- One of four equal pieces that make up the left spiral of a sludge auger.
- The spiral is right-handed, advances 135 mm a turn and covers 240 mm of its core, a stainless tube 76 mm in diameter.
- It turns in a hood of 206 mm inside radius, at up to 100 rpm.
- In work the spiral takes about 150 N m, spread over its length.
- A stone caught at the rim can stop it at 430 N m, and then also pushes sideways with about 4 kN.
- Wet sludge with sand.
- 160 pieces a year; a customer's fitter should be able to replace one.

Four pieces over 240 mm means 60 mm of advance each, or 160 degrees of turn. A full turn would be awkward to press and to get onto the core; a 160-degree sector goes on from the side.

Each starts as a flat ring sector, laser-cut from 4 mm 304 and pressed to its pitch. The blank's radii are about 45 and 199 mm, larger than the finished 38 and 192, because the edges become helices. The arc stops a quarter of a degree short, which leaves a root gap for the butt weld to the next piece.

The rim clears the hood by 14 mm. The root clears the tube by 0.1 mm for welding.

The sludge's spread load is light. The stone is not: 4 kN at the rim, 154 mm from the root, is far beyond what 4 mm plate holds as a plain cantilever, so the flight may bend there. I accept that, as one sector can be cut out and renewed.

The part in build123d (millimetres):

```python
"""Left flight."""

from build123d import *

CORE_D = 76
FLIGHT_R = 192
FLIGHT_T = 4
FLIGHT_PITCH = 135
FLIGHT_ARC = 160
FLIGHT_GAP = 0.25  # degrees, the root gap of the butt welds between a spiral's segments
FLIGHT_ROOT_T = 4.4  # along the axis, where the helix is steepest
FLIGHT_SECTION = [(CORE_D / 2 + 0.1, -FLIGHT_ROOT_T / 2), (FLIGHT_R, -FLIGHT_T / 2), (FLIGHT_R, FLIGHT_T / 2), (CORE_D / 2 + 0.1, FLIGHT_ROOT_T / 2)]
section = FLIGHT_SECTION
lefthand = False
arc = FLIGHT_ARC - FLIGHT_GAP

with BuildPart() as part:
    with BuildLine() as path:
        Helix(FLIGHT_PITCH, FLIGHT_PITCH * arc / 360, FLIGHT_R, lefthand=lefthand)
    with BuildSketch(Plane.XZ):
        Polygon(*section, align=None)
    sweep(path=path.line, is_frenet=True)

result = part.part
```
